Inside a robot's forearm, this hollow shaft carries one motor's torque to the wrist, while a thinner shaft turns freely inside it. 1,500 a year.

Positions in mm from the rear pulley's outer face:
- 0–20: pulley, bore 17, keyed (2 × 2 × 10), with an M4 set screw at 16.25, opposite the key.
- 24.8–31.8: ball bearing, bore 17. The shaft is pushed into it by hand at final assembly.
- 537–544: lip seal against gear oil.
- 548–558 and 638–648: ball bearings, bore 17. The first one and the seal go on from the rear.
- 649–665: mitre gear, bore 17, with the same key, in line with the pulley's. Nothing may stand beyond 665.
- Inner shaft: steel, Ø8, up to 5,400 rpm. Its bearings sit at -30 to -25 and at 665 to 670. Any support between them must come from this shaft, and no oil may run in along it.
- Peak torque 4 N m, up to 5,800 rpm.

Torque hardly matters here; whirling does. Even with the inner shaft's mass on it, a 17 × 10.8 mm tube between bearings 516 mm apart first whirls near 7,700 rpm.

The 8 mm inner shaft is the harder case. Held only at its ends, 690 mm apart, it would whirl near 2,000 rpm, below its working speed. So the bore has seats for two guide bushes, 144 mm deep from either end. They cut the longest span to 379 mm, which gives about 6,800 rpm even as a simple beam. The bore is Ø11.1 for the first 130 mm, so each bush is pressed only over the last stretch. The front end is bored for a needle bearing and a seal.

Outside, the rear 34 mm is Ø16.98, to slide by hand, and the middle is relieved to Ø16.8, so bearing and seal pass over it. The front is Ø17.01 for a firm seat. A square step up to it, 0.1 mm high, could cut the seal's lip on its way from the rear, so a smooth cone, 1 mm long, leads up to it from 534 to 535.

I saw it from drawn 42CrMo4 tube, mill two key seats, harden the seal's track, then grind the outside and a set-screw flat.

CAD program (build123d, mm):

```python
"""Middle shaft, along z, front end up. The rear pulley's outer face, from which the brief measures, is at z = -36."""

import math
from collections import namedtuple
from build123d import *

FOREARM_LENGTH = 655
X, Y, Z = Vector(1, 0, 0), Vector(0, 1, 0), Vector(0, 0, 1)
LEAD = 0.5  # lead-in chamfer
SEAT = 0.02  # half the interference of the needle bearing and its seal in their bore
JOURNAL = 0.01
RETAINER = 0.02  # play under a ring that is slid on by hand with bearing retainer, where a press would push through other bearings' balls
Thread = namedtuple("Thread", "pitch clear head key")
METRIC = {3: Thread(0.5, 3.4, 5.5, 2.5), 4: Thread(0.7, 4.5, 7, 3), 5: Thread(0.8, 5.5, 8.5, 4), 6: Thread(1, 6.6, 10, 5),
          8: Thread(1.25, 9, 13, 6), 10: Thread(1.5, 11, 16, 8), 12: Thread(1.75, 13.5, 18, 10), 20: Thread(2.5, 22, 30, 17)}
BEARINGS = {"696": (6, 15, 5), "688": (8, 16, 5), "608": (8, 22, 7), "628": (8, 24, 8), "6903": (17, 30, 7), "6003": (17, 35, 10), "6805": (25, 37, 7),
            "6809": (45, 58, 7), "6813": (65, 85, 10), "3901": (12, 24, 10)}  # all but 6813 sealed
Key = namedtuple("Key", "width seat hub")  # DIN 6885 A: its depth in the shaft and in the hub
SMALL_KEY = Key(2, 1.2, 1)
HUB_KEY_L = 10
PULLEY_FACE = 11
PULLEY_FLANGE = 1.5
PULLEY_HUB = 7.5
SMALL_TEETH = 20
A5_PLANE = -36
PULLEY_KEY_Z = 8
FLAT = 0.4  # depth of a set screw's flat; keys carry the torque, and the screws only keep the hubs from sliding
SHAFT_LEAD = (0.4, 1.5)  # cone at a shaft's ends
MIDDLE_SHAFT = (17, 10.8)
NEEDLE = (8, 12, 10)
GUIDE_BUSH = (8, 11, 8)
BUSH_RELIEF, BUSH_DEPTH = (11.1, 130), 144  # a guide bush is pressed in so deep from each end of the middle shaft, which keeps the inner shaft's whirl far above its top speed
MIDDLE_TAIL, MIDDLE_RELIEF = (MIDDLE_SHAFT[0] - RETAINER, -2), (16.8, 498)  # the seat of pulley and 6903, and the relief that bearings and seal pass over: their diameters and ends
RELIEF_CONE = 1  # length of the cone that leads the seal's lip up from the relief
Mitre = namedtuple("Mitre", "teeth face bore hub back key key_at")  # module 1; lengths from the cones' apex
SMALL_MITRE = Mitre(20, 4.3, 8, 15, 20, SMALL_KEY, 14)
MIDDLE_MITRE = Mitre(30, 5, 17, 26, 42, SMALL_KEY, 34)
SHIM_T = 1
FIRST_SEAT = SMALL_MITRE.back + SHIM_T  # where the bearing behind a small gear begins
MITRE_SEAT = FIRST_SEAT + BEARINGS["688"][2]
FRONT_NEEDLE = 24  # depth of its seat, behind the seal
MIDDLE_X = (A5_PLANE, FOREARM_LENGTH - MITRE_SEAT)


def plane(origin, z_dir, x_dir=None):
    """A plane whose x is the piece's x, or its y where the plane faces along x."""
    return Plane(origin, x_dir=x_dir or (Y if abs(Vector(z_dir).X) > 0.99 else X), z_dir=z_dir)


def outline(points):
    """A closed sketch through (u, v) or (u, v, corner radius)."""
    with BuildSketch() as sketch:
        with BuildLine():
            Polyline(*[p[:2] for p in points], close=True)
        make_face()
        for u, v, radius in (p for p in points if len(p) == 3):
            fillet(sketch.vertices().sort_by_distance((u, v, 0))[0], radius)
    return sketch.sketch if sketch.face().normal_at().Z > 0 else Sketch([-sketch.face()])


def turned(profile, face=Plane.XY):
    """A (radius, height) profile revolved about the normal of a face."""
    with BuildPart() as body:
        revolve(Plane(face.origin, x_dir=face.x_dir, z_dir=-face.y_dir) * outline(profile), Axis(face.origin, face.z_dir))
    return body.part


def stepped(*steps, lead=LEAD):
    """One side of a turned profile from (diameter, from, to) steps; the two ends of the row are chamfered by lead."""
    side = [(d / 2, z) for d, *ends in steps for z in ends]
    (r0, z0), (r1, z1) = side[0], side[-1]
    way = math.copysign(abs(lead), z1 - z0)
    return [(r0 - lead, z0), (r0, z0 + way), *side[1:-1], (r1, z1 - way), (r1 - lead, z1)] if lead else side


def box(u0, u1, v0, v1, radius=0):
    return [(u, v, radius) if radius else (u, v) for u, v in ((u0, v0), (u1, v0), (u1, v1), (u0, v1))]


Bore = namedtuple("Bore", "at out d depth kind clear", defaults=("drill", 0))  # kind: drill, seat, fit, line (a fit without a chamfer) or lead (the chamfer alone); clear: what is cut away above
Tap = namedtuple("Tap", "at out d depth pitch", defaults=(None,))
Skim = namedtuple("Skim", "face points high")  # all that stands on the outline, up to high
Groove = namedtuple("Groove", "at out d depth width")  # inside a bore; depth to its far side
Slot = namedtuple("Slot", "face length width depth")  # with round ends, along the face's x


def cutter(cut):
    """What one Bore, Tap or Groove takes away, along -z."""
    r = cut.d / 2
    if isinstance(cut, Groove):
        return turned(box(0, r, -cut.depth, cut.width - cut.depth))
    if isinstance(cut, Tap):
        pitch = cut.pitch or METRIC[cut.d].pitch
        core = round(cut.d - pitch, 1) / 2
        return turned([(0, 0), (r, 0), (r, -cut.depth), (core, -cut.depth), (core, -cut.depth - 3 * pitch), (0, -cut.depth - 3 * pitch)])
    if cut.kind == "fit":
        return turned([(0, 0), (r + LEAD, 0), (r, -LEAD), (r, -cut.depth), (0, -cut.depth)])
    if cut.kind == "lead":
        return turned([(0, 0), (r + LEAD, 0), (r, -LEAD), (0, -LEAD)])
    return turned(box(0, r, -cut.depth, cut.clear))


def machine(cuts):
    """Takes the machined features away from the part that is being built."""
    for cut in cuts:
        if isinstance(cut, Skim):
            extrude(cut.face * outline(cut.points), amount=cut.high, mode=Mode.SUBTRACT)
        elif isinstance(cut, Slot):
            with BuildSketch(cut.face.offset(-cut.depth)) as slot:
                SlotOverall(cut.length, cut.width)
            extrude(slot.sketch, amount=cut.depth + 2, mode=Mode.SUBTRACT)
        else:
            tool = cutter(cut)
            with Locations(*[plane(point, cut.out) for point in cut.at]):
                add(tool, mode=Mode.SUBTRACT)


Pulley = namedtuple("Pulley", "teeth bore hub hub_l key")  # z = 0 at the open end of the teeth; its keyway lies on +x and its set screw on -x
MIDDLE_PULLEY = Pulley(SMALL_TEETH, MIDDLE_TAIL[0], 29, PULLEY_HUB, SMALL_KEY)


def pulley_length(pulley):
    return PULLEY_FACE + PULLEY_FLANGE + pulley.hub_l


def pulley_screw_z(pulley):
    return pulley_length(pulley) - PULLEY_HUB / 2


def flats(d, places, length=6):
    """Flats for set screws, on the -x side of a shaft along z."""
    return [Skim(Plane((FLAT - d / 2, 0, z), x_dir=Z, z_dir=-X), box(-length / 2, length / 2, -d / 2, d / 2), 1) for z in places]


def key_seats(d, key, places):
    """On the +x side of a shaft along z."""
    return [Slot(Plane((d / 2, 0, z), x_dir=Z, z_dir=X), HUB_KEY_L, key.width, key.seat) for z in places]


def led_in(*steps, less=SHAFT_LEAD[0]):
    """One side of a shaft from (diameter, from, to) steps, with a shallow cone at each end."""
    (r0, z0), *side, (r1, z1) = stepped(*steps, lead=0)
    return [(r0 - less, z0), (r0, z0 + SHAFT_LEAD[1]), *side, (r1, z1 - SHAFT_LEAD[1]), (r1 - less, z1)]


MIDDLE_JOURNAL = MIDDLE_SHAFT[0] + JOURNAL
MIDDLE_OUT = led_in((MIDDLE_TAIL[0], MIDDLE_X[0], MIDDLE_TAIL[1]), (MIDDLE_RELIEF[0], MIDDLE_TAIL[1], MIDDLE_RELIEF[1]), (MIDDLE_JOURNAL, MIDDLE_RELIEF[1] + RELIEF_CONE, MIDDLE_X[1]))
MIDDLE_KEYS = key_seats(MIDDLE_SHAFT[0], SMALL_KEY, (A5_PLANE + PULLEY_KEY_Z, FOREARM_LENGTH - MIDDLE_MITRE.key_at))
MIDDLE_FLATS = flats(MIDDLE_TAIL[0], [A5_PLANE + pulley_screw_z(MIDDLE_PULLEY)])
NEEDLE_SEAT = Bore([Z * MIDDLE_X[1]], Z, NEEDLE[1] - 2 * SEAT, FRONT_NEEDLE, "fit")
BUSH_SEATS = [cut for end, way in zip(MIDDLE_X, (-Z, Z)) for cut in (Bore([Z * end], way, *BUSH_RELIEF, "fit"), Bore([Z * end], way, GUIDE_BUSH[1], BUSH_DEPTH, "line"))]
side = MIDDLE_OUT
bore = MIDDLE_SHAFT[1]
cuts = [*MIDDLE_KEYS, *MIDDLE_FLATS, *BUSH_SEATS, NEEDLE_SEAT]

with BuildPart() as shaft:
    add(turned([(bore / 2, side[0][1]), *side, (bore / 2, side[-1][1])]))
    machine(cuts)

result = shaft.part
```
